- Stands a sensor mast on the deck of a robot whose inside is kept under slight air pressure; cables and air hose pass up through it.
- Datum: deck's top face, on the mast's axis.
- Deck: 7 mm thick here, bore Ø50 with a 20° lead-in 2.2 deep; four M6 threads on Ø108, at 45° to the robot's axes.
- Mast: tube Ø88, bored to 80 for its lowest 28 mm. Three countersunk M4 holes at 0, 120 and 240°, 22 mm above the deck. It is never taken off again.
- Keep a way of at least Ø35 for the cables.
- Load: 150 N sideways, up to 447 mm above the deck.
- Outdoors. 60 a year.

The side pull makes 150 × 0.447 = 67 N m at the deck, about 310 N on the most loaded M6. Alignment and tightness therefore set the shape.

A spigot fills the deck's bore and carries an O-ring. The groove lies 2.35 to 5 mm below the deck's face, so the ring seals just under the lead-in. The flange is 8 mm thick and 126 mm across: on the 108 mm circle the screw heads then clear the 88 mm tube by 5 mm and stay inside the edge by 4.

Above it a plug, 79.8 mm across and 26 mm long, enters the mast. The 0.1 mm gap all round is for adhesive, which holds and seals a joint that never opens. Three M4 screws lock it. The plug's wall is 15.9 mm thick, so their 9.5 mm threads end blind and leak no air.

The way through is 40 mm, widening to 48. All main surfaces are round, so the foot is turned from 6061, then drilled and anodised.

The model, in FreeCAD:

```python
"""Mast foot, on the mast's axis; z counts from the ground, so the deck's top face lies at z = 672."""

import math
import FreeCAD as App
import Part
from FreeCAD import Vector

PITCH = {2: 0.4, 2.5: 0.45, 3: 0.5, 4: 0.7, 5: 0.8, 6: 1, 8: 1.25}
CLEARANCE = {2.5: 2.9, 3: 3.4, 4: 4.5, 5: 5.5, 6: 6.6, 8: 9}
DRILL_POINT = math.tan(math.radians(20))  # height of a 140 degree point over its radius
EASY = 0.15
EDGE, LEAD_IN = 0.5, 1
CORD_DEPTH = 1.5
CORD_GROOVE = 2.65
Z = Vector(0, 0, 1)


def ring(pcd, count, start=0, z=0):
    """Centres of holes on a bolt circle."""
    return [polar(pcd / 2, start + k * 360 / count, z) for k in range(count)]


def polar(radius, angle, z=0):
    return Vector(radius * math.cos(math.radians(angle)), radius * math.sin(math.radians(angle)), z)


def half_section(*points):
    """Half section of a round piece: each corner is (diameter, z), then its chamfer."""
    corners = [Vector(p[0] / 2, 0, p[1]) for p in points]
    ends = []
    for k, corner in enumerate(corners):
        if len(points[k]) > 2:
            bevel = points[k][2]
            back = (corners[k - 1] - corner).normalize()
            on = (corners[(k + 1) % len(corners)] - corner).normalize()
            ends += [corner + back * bevel, corner + on * bevel]
        else:
            ends.append(corner)
    return Part.Face(Part.makePolygon(ends + ends[:1]))


def cord_groove(seat, z, play):
    """The four corners of an O-ring groove in a spigot, from z on."""
    root, far = seat - 2 * CORD_DEPTH, z + CORD_GROOVE
    return (seat - play, z), (root, z), (root, far), (seat - play, far)


def tapped(size, depth):
    """Cutter for a blind tapped hole, its mouth at the origin and its point down."""
    pitch = PITCH[size]
    core, floor = round(size - pitch, 2 if size < 4 else 1), depth + 2 * pitch
    section = half_section((0, 0), (size, 0), (size, -depth), (core, -depth), (core, -floor),
                           (0, -floor - DRILL_POINT * core / 2))
    return section.revolve(Vector(0, 0, 0), Z, 360)


DECK = 672
DECK_T = 7
MAST_PILOT = 50
DECK_SEAL = 5
MAST_BOLTS = ring(108, 4, 45, DECK)


def deck_spigot(d, z):
    """The corners of a spigot that goes down through the deck from z, with its O-ring's groove."""
    return (d - EASY, z - DECK_T, EDGE), *cord_groove(d, z - DECK_SEAL, EASY), (d - EASY, z)


MAST_BORE = 80
MAST_FOOT_D = 126
MAST_FOOT_T = 8
MAST_SOCKET = 26
MAST_ANGLES = (0, 120, 240)
MAST_HOLLOW = 48

top, seat = DECK + MAST_FOOT_T + MAST_SOCKET, MAST_BORE - 0.2
foot = half_section(
    (40, DECK - DECK_T),
    *deck_spigot(MAST_PILOT, DECK),
    (MAST_FOOT_D, DECK, EDGE),
    (MAST_FOOT_D, DECK + MAST_FOOT_T, LEAD_IN),
    (seat, DECK + MAST_FOOT_T),
    (seat, top, LEAD_IN),
    (MAST_HOLLOW, top),
    (MAST_HOLLOW, DECK + 6),
    (40, DECK + 6, LEAD_IN),
).revolve(Vector(0, 0, 0), Z, 360)

holes = [Part.makeCylinder(CLEARANCE[6] / 2, MAST_FOOT_T + 2, place - Z) for place in MAST_BOLTS]

tap = tapped(4, 9.5)
for angle in MAST_ANGLES:
    place = App.Placement(polar(MAST_BORE / 2, angle, top - 12), App.Rotation(Z, polar(1, angle)))
    holes.append(tap.transformed(place.toMatrix()))

result = foot.cut(holes)
Part.show(result)
```
